Please design the piece that closes the front of the drone's fuselage and carries the removable nose cone. The fuselage there is a rounded oval, 48 mm wide and 73 mm high outside, with a 1.25 mm ASA skin that widens aft.

Take the nose screw's axis as datum; the oval runs from 51 mm below it to 22 mm above. The cone has two 4 mm pegs, 5 mm long, 13 mm to each side and 10 mm below the datum. An M4 thumb screw with an 8 mm head goes in from behind, into the cone's insert. Two air hoses cross 30 mm below the datum through a 20 mm opening in the cone. The hatch has a tongue, 8 mm wide and 3 mm thick, that must be held down with its top 15.8 mm above the datum.

Loads are light: a cone of some tens of grams, and knocks in handling. We need 300 a year.

The ring has to follow a tapering oval and hold five features in register, so I print it in PA12 powder. At 300 a year no mould is needed.

It is a 2.55 mm plate with a rim running 5 mm aft. The rim is 1.6 mm thick and lies 0.19 mm inside the skin, which is the glue line. It gives the bond some length where a bare plate would offer only its edge.

The peg holes are 4.3 mm, so the cone goes on by hand, and the screw hole is 4.5 mm. The thumb screw's head bears on the back of the plate. A 20 mm hole matches the cone's opening for the hoses.

The hatch's tongue enters a window 8.6 mm wide and 7 mm high. Its upper edge lies 0.2 mm over the tongue and keeps the hatch's front down; the spare height below lets the tongue tilt in.

The part in CadQuery (millimetres):

```python
"""Nose ring.

x runs aft and z up, in the aircraft's coordinates: the nose screw's axis, the brief's datum, lies at y = 0, z = 176, and the plate's front face at x = 53.95.
"""

import math
import cadquery as cq

HULL_WALL = 1.25
GLUE = 0.19  # glue line between a skin and what is bonded to it
HULL = [(x, half, low, high, (low + high) / 2, 2.3) for x, half, low, high in [
    (5, 1.5, 155, 159), (7, 4.8, 150.5, 163.5), (14, 9.5, 143.5, 171), (34, 17.5, 132.5, 186), (72, 29, 120, 207), (130, 43, 108, 230),
    (200, 53, 101, 246), (280, 58, 99, 255), (360, 59, 101, 253), (460, 56, 106, 242), (570, 48, 115, 227), (680, 40, 126, 213),
    (780, 34, 136, 202), (880, 30, 142, 195), (980, 27, 144, 193), (1080, 25, 145, 193)]]
NOSE_SEAM = 54
NOSE_SCREW_Z, NOSE_PEGS, NOSE_WAY, TONGUE_Z = 176, ((-13, 166), (13, 166)), (146, 20), 192


def row_at(rows, x):
    """The row at x, on curves that pass through the given rows and never overshoot them."""
    k = min(max(sum(row[0] <= x for row in rows) - 1, 0), len(rows) - 2)

    def slope(i, j):
        near = rows[max(i - 1, 0):i + 2]
        (g, p), (h, q) = [(b[0] - a[0], (b[j] - a[j]) / (b[0] - a[0])) for a, b in (near[:2], near[-2:])]
        return 3 * (g + h) / ((2 * h + g) / p + (h + 2 * g) / q) if p * q > 0 else 0

    a, b = rows[k], rows[k + 1]
    h = b[0] - a[0]
    t = (x - a[0]) / h
    return [(1 + 2 * t) * (1 - t) ** 2 * a[j] + t * (1 - t) ** 2 * h * slope(k, j) + t * t * (3 - 2 * t) * b[j] + t * t * (t - 1) * h * slope(k + 1, j)
            for j in range(1, len(a))]


def oval(rows, x, depth=0.0):
    """Half width, bottom, top, widest line and fullness at x, so deep under the surface."""
    row, before, after = row_at(rows, x), row_at(rows, x - 0.1), row_at(rows, x + 0.1)
    inward = [depth * math.hypot(1, (b - a) / 0.2) for a, b in zip(before[:3], after[:3])]
    return row[0] - inward[0], row[1] + inward[1], row[2] - inward[2], row[3], row[4]


def girth(rows, x, depth, count):
    """Points round the section at x, from its bottom by way of +y."""
    half, low, high, mid, n = oval(rows, x, depth)
    points = []
    for k in range(count):
        c, s = math.sin(k * math.pi / 14), -math.cos(k * math.pi / 14)
        r = (abs(c) ** n + abs(s) ** n) ** (-1 / n)
        points.append(cq.Vector(x, half * r * c, mid + r * s * (high - mid if s > 0 else mid - low)))
    return points


def ring(rows, x, depth=0.0):
    return cq.Wire.assembleEdges([cq.Edge.makeSpline(girth(rows, x, depth, 28), periodic=True, parameters=list(range(29)))])


def stations(rows, x0, x1, step):
    """Places from x0 to x1, evenly spaced along the outline."""
    fine = [x0 + (x1 - x0) * k / 800 for k in range(801)]
    sizes = [row_at(rows, x)[:3] for x in fine]
    run = [0.0]
    for a, b in zip(sizes, sizes[1:]):
        run.append(run[-1] + math.hypot(fine[1] - x0, max(abs(v - u) for u, v in zip(a, b))))
    count = max(round(run[-1] / step), 3)
    return [x0, *(fine[sum(r <= run[-1] * k / count for r in run)] for k in range(1, count)), x1]


def body(rows, x0, x1, depth=0.0, step=30):
    return cq.Workplane(obj=cq.Solid.makeLoft([ring(rows, x, depth) for x in stations(rows, x0, x1, step)]))


def front_view(x):
    """A workplane across the aircraft: its x is y, its y is z."""
    return cq.Workplane("YZ", origin=(x, 0, 0))


openings = (
    front_view(NOSE_SEAM)
    .pushPoints(NOSE_PEGS).circle(2.15)
    .moveTo(0, NOSE_SCREW_Z).circle(2.25)
    .moveTo(0, NOSE_WAY[0]).circle(NOSE_WAY[1] / 2)
    .moveTo(0, TONGUE_Z - 3.5).rect(8.6, 7)
    .extrude(3, both=True)
)

result = (
    body(HULL, NOSE_SEAM - 0.05, NOSE_SEAM + 7.5, HULL_WALL + GLUE)
    .cut(body(HULL, NOSE_SEAM + 2.5, NOSE_SEAM + 12, HULL_WALL + 1.8))
    .cut(openings)
)
```
